Pupils open and close a small gearbox whose motor lies between two shells. Something must hold the motor forward on its seat without tools.
- Datum: x along the motor's axis, forward; z across the shells. The motor's back is at x −53, with a round boss 10 mm across and 2 mm high.
- The shells' outsides are flat at z ±8.8. Each has a hook 4 mm wide and 0.8 mm high, its ramp facing back, from x −38 to its catching face at x −35.
- Solder tags 0.3 mm thick stand at y ±5.4 on the upper flat, near the motor's back.
- A circuit board's edge passes at z −10.3.
- The motor weighs 17 g, and tolerances must not let it rattle.
- Yearly need: 40,000.

Taking up tolerance and going on by hand both ask for something elastic, so this is a U-shaped strap moulded in TPU. It slides on from behind, and an eye in each leg snaps over a hook.

It is moulded 0.4 mm short. Between hook and motor back that stretches the 17.6 mm legs by 2.3%, which keeps the motor pressed forward. The force is to be measured.

The legs are 8 mm wide and pass between the tags with more than 1 mm on each side. At 1 mm thick they end at z ±9.8, half a millimetre from the board's edge. The eyes are 3.5 × 4.4 mm and leave 3 mm of leg in front to pull on.

Round the motor's rear boss the back widens to a 14 mm ring with a 10.2 mm hole, which keeps the strap centred. A slide on each side of the mould forms the leg's outside and its eye.

The model, in CadQuery:

```python
"""Motor strap. Goes round the motor's end cap and hooks on both shells."""

import cadquery as cq

CASE_H = 22.4
CASE_REAR = -28
CASE_WALL = 1.2
CRADLE_PLAY = 0.1
HOOK_X = -35
HOOK_L = 3
HOOK_W = 4
STRAP_W, STRAP_T, STRAP_END, STRAP_RING_D = 8, 1, -32, 14
STRAP_STRETCH = 0.4  # the strap is moulded short, and so presses the motor home
MOTOR_FLATS = 15
CAN_L = 20
END_CAP_L = 5
MOTOR_L = CAN_L + END_CAP_L
REAR_BOSS_D = 10
STRAP_BACK = CASE_REAR - MOTOR_L + STRAP_STRETCH

inside, back = MOTOR_FLATS / 2 + CRADLE_PLAY + CASE_WALL, STRAP_BACK

cavity = (
    cq.Workplane("XY", origin=(back, 0, 0))
    .box(STRAP_END - back, STRAP_W, 2 * inside, centered=(False, True, True))
    .edges("|Y and <X")
    .fillet(STRAP_T)
)
ring = cq.Workplane("YZ", origin=(back, 0, 0)).circle(STRAP_RING_D / 2).extrude(-STRAP_T)
boss_hole = cq.Workplane("YZ", origin=(back, 0, 0)).circle(REAR_BOSS_D / 2 + CRADLE_PLAY).extrude(-STRAP_T)
hook_slots = cq.Workplane("XY", origin=(HOOK_X - HOOK_L - 0.5, 0, 0)).box(
    HOOK_L + 0.5, HOOK_W + 0.4, 2 * CASE_H, centered=(False, True, True)
)

strap = (
    cq.Workplane("XY", origin=(back - STRAP_T, 0, 0))
    .box(STRAP_END - back + STRAP_T, STRAP_W, 2 * (inside + STRAP_T), centered=(False, True, True))
    .edges("|Y and <X")
    .fillet(2 * STRAP_T)
    .cut(cavity)
    .union(ring)
    .cut(boss_hole)
    .cut(hook_slots)
)

result = strap
```
